Back wall of a dicing saw's wet chamber; the drives behind it must stay dry. Heights count from the pan's underside, sides from the cabinet's middle.
- Frame behind: posts 397 mm to each side, and a rail with its top at 459 mm. It has M4 threads for the wall: one in each post, 33 up, and three in the rail's top, 13 mm behind the wall's face, in the middle and 330 to either side.
- On the wall's face: the hood's angle and the lid's two hinges. Their M4 screws pass through the wall into the rail, 444 up: the angle's 356 and 286 left, the hinges' 195, 151 and 25 left and 19 right. All screws through the wall go in with sealant.
- The pan below is 828 mm wide. Up to 118 mm, side panels leave 830 mm; above, the cabinet is 860 mm wide, and its panels end 24 mm behind the wall's face.
- Spindle barrel: 64 mm, 60 left, 211 up; rises 1, sinks 32. Its splash plate needs four M4 threads, 54 mm to either side of it, 157.5 and 233.5 up.
- Microscope arm: 148.4 mm wide, 133 right, from 203 to 390 up, sliding through.
- Exhaust pipe: 76 mm, 343 left, 287 up.
- Gutter mouth: 90 x 12 mm, 60 left, its underside 81 up; welded into the wall.
- Cable grommets for 40 mm holes: 345 left, 378 up; 262 left, 403 up.
- 100 a year.

One sheet has to close the whole back and let everything through that moves. I laser-cut it from 1.5 mm stainless 304, so the many openings cost no tools, and fold its edges.

The top is folded back 22 mm and lies on the frame's rail. The sides are folded back as far, which stiffens them and leaves only 2 mm to the side panels. The foot stays plain, because it is welded to the pan. Up to 118 mm the sheet is notched to the pan's width, so that the lower panels pass.

The spindle's slot is 68 mm wide and 101 high: the barrel's stroke, with 2 mm of room round it. The splash plate shuts it, on nuts pressed into four 5.4 mm holes. These must be the hardened nuts made for stainless sheet, because ordinary ones are too soft to bite into it.

The arm's opening is 155 x 201 mm. It leaves 3.3 mm at the sides, 4 above and 10 below, with no seal. This is the likeliest leak, and has to be tested with spray. The exhaust pipe has only 0.5 mm of play in its 76.5 mm hole.

The gutter's window is 91 x 13 mm, which leaves 0.5 mm all round. One of 90 x 12.1 mm would leave a folded gutter no play at the sides and 0.1 mm in height. The weld fills the gap at the sides and below.

CAD program (CadQuery, mm):

```python
"""Chamber wall.

The origin is the middle of the sheet's wet face, 230.25 above the pan's underside: x to the operator's left, y up, z to the rear.
The places listed below are in the machine's frame: y to the operator's right, z up from the floor, with the pan's underside at 727.
"""

import itertools
import cadquery as cq

SIDES = (-1, 1)


def pair(half, middle=0):
    return middle - half, middle + half


def grid(ys, zs):
    return list(itertools.product(ys, zs))


CLEAR = {3: 3.4, 4: 4.5, 5: 5.5, 6: 6.6, 8: 9, 10: 11, 12: 13.5}
CLINCH_NUTS = {3: (4.2, 6.3, 1.5), 4: (5.4, 7.9, 2)}  # the hole, and the body's diameter and height
HALF = 430
PAN_FLOOR = 727
BELT = 845
EAVES = 1186
SHEET = 1.5
BEND = 2 * SHEET  # the outside radius
TRIM = 22
EDGE_BREAK = 0.3  # on the cut edges of panels and tubes that hands meet
POST = 30
STAND_OFF = 18  # from the panels' faces to the frame
FRAME_Y = HALF - STAND_OFF
POST_Y = FRAME_Y - POST / 2
POST_IN = FRAME_Y - POST
EAVES_Z = EAVES - POST / 2
GROMMET_HOLE = 40
DEPTH_TRAVEL = (-1, 32)
PAN_HALF = 414
WALL_HIGH = EAVES + SHEET - PAN_FLOOR
WALL_SEATS = grid(pair(POST_Y), (760,))
WALL_GROMMETS_AT = [(-345, 1105), (-262, 1130)]
DUCT_D = 76
DUCT_AT = (-343, 1014)
HOOD_EDGE = -232
LID_EDGE = 54
LID_Y = (HOOD_EDGE + 2 + LID_EDGE) / 2
HOOD_Y = (HOOD_EDGE - HALF) / 2
HOOD_ANGLE_SEATS = grid(pair(35, HOOD_Y + 10), (EAVES_Z,))
HINGE_WALL_SEATS = [(y, EAVES_Z) for hinge in pair(85, LID_Y) for y in pair(22, hinge)]
SPINDLE_Y, SPINDLE_Z = -60, 938
BARREL_D = 64
SHUTTER_SEATS = grid(pair(54, SPINDLE_Y), pair(38, SPINDLE_Z - sum(DEPTH_TRAVEL) / 2))
GUTTER_Z = 808
GUTTER_WIDE = 90
GUTTER_HIGH = 12
GUTTER_PLAY = 0.5  # all round, since the gutter is folded; the weld fills it at the sides and below
ARM_Y, ARM_Z = 133, 930
ARM_HALF = 73
ARM_HIGH = 187
WALL_RAIL_SEATS = HOOD_ANGLE_SEATS + HINGE_WALL_SEATS


def seen(y, z):
    """A place (y, z) in the machine's frame, on the wall's own sheet."""
    return -y, z - PAN_FLOOR - WALL_HIGH / 2


def all_seen(places):
    return [seen(*place) for place in places]


top = WALL_HIGH / 2
fold_x, fold_y = HALF - BEND, top - BEND
belt_y = seen(0, BELT)[1]

# the sheet with its side flanges
wall = (
    cq.Workplane("XZ", origin=(0, fold_y, 0))
    .moveTo(-HALF, TRIM)
    .lineTo(-HALF, BEND)
    .tangentArcPoint((BEND, -BEND))
    .lineTo(fold_x, 0)
    .tangentArcPoint((BEND, BEND))
    .lineTo(HALF, TRIM)
    .lineTo(HALF - SHEET, TRIM)
    .lineTo(HALF - SHEET, BEND)
    .tangentArcPoint((-SHEET, -SHEET))
    .lineTo(-fold_x, SHEET)
    .tangentArcPoint((-SHEET, SHEET))
    .lineTo(SHEET - HALF, TRIM)
    .close()
    .extrude(fold_y + top)
)

# the top flange, short of the corners under the top cover
flange_half = POST_IN - 1
flange = (
    cq.Workplane("YZ", origin=(-flange_half, 0, 0))
    .moveTo(top, TRIM)
    .lineTo(top, BEND)
    .tangentArcPoint((-BEND, -BEND))
    .lineTo(fold_y - BEND, 0)
    .lineTo(fold_y - BEND, SHEET)
    .lineTo(fold_y, SHEET)
    .tangentArcPoint((SHEET, SHEET))
    .lineTo(top - SHEET, TRIM)
    .close()
    .extrude(2 * flange_half)
)
wall = wall.union(flange)

# the corners beside the pan
corners = (
    cq.Workplane("XY")
    .pushPoints([(s * (PAN_HALF + HALF) / 2, (belt_y - top) / 2) for s in SIDES])
    .rect(HALF - PAN_HALF, belt_y + top)
    .extrude(TRIM)
)
wall = wall.cut(corners)

room = BARREL_D / 2 + 2
holes = (
    cq.Workplane("XY")
    .pushPoints(all_seen(WALL_GROMMETS_AT))
    .circle(GROMMET_HOLE / 2)
    .pushPoints(all_seen(SHUTTER_SEATS))
    .circle(CLINCH_NUTS[4][0] / 2)
    .pushPoints([seen(*DUCT_AT)])
    .circle((DUCT_D + 0.5) / 2)
    .pushPoints(all_seen(WALL_SEATS + WALL_RAIL_SEATS))
    .circle(CLEAR[4] / 2)
    .extrude(SHEET)
)
windows = (
    cq.Workplane("XY")
    .pushPoints([seen(SPINDLE_Y, SPINDLE_Z - sum(DEPTH_TRAVEL) / 2)])
    .slot2D(DEPTH_TRAVEL[1] - DEPTH_TRAVEL[0] + 2 * room, 2 * room, 90)
    .pushPoints([seen(SPINDLE_Y, GUTTER_Z + GUTTER_HIGH / 2)])
    .rect(GUTTER_WIDE + 2 * GUTTER_PLAY, GUTTER_HIGH + 2 * GUTTER_PLAY)
    .pushPoints([seen(ARM_Y, ARM_Z + (ARM_HIGH + 4 - 10) / 2)])
    .rect(2 * (ARM_HALF + 4.5), ARM_HIGH + 4 + 10)
    .extrude(SHEET)
)
top_holes = (
    cq.Workplane("XZ", origin=(0, top, 0))
    .pushPoints([(x, 13) for x in (-330, 0, 330)])
    .circle(CLEAR[4] / 2)
    .extrude(5)
)
wall = wall.cut(holes).cut(windows).cut(top_holes)


def meets_hands(edge):
    """The long cut edges of the sheet, its windows and its flanges, but not those at the top corners."""
    if edge.geomType() != "LINE" or edge.Length() <= 4 * SHEET:
        return False
    middle = edge.Center()
    if middle.z < SHEET + 0.1:
        return abs(middle.x) < fold_x - 0.1 and middle.y < fold_y - 0.1
    return middle.z > TRIM - 0.1 or middle.y < belt_y + 0.1


result = wall.edges().filter(meets_hands).chamfer(EDGE_BREAK)
```
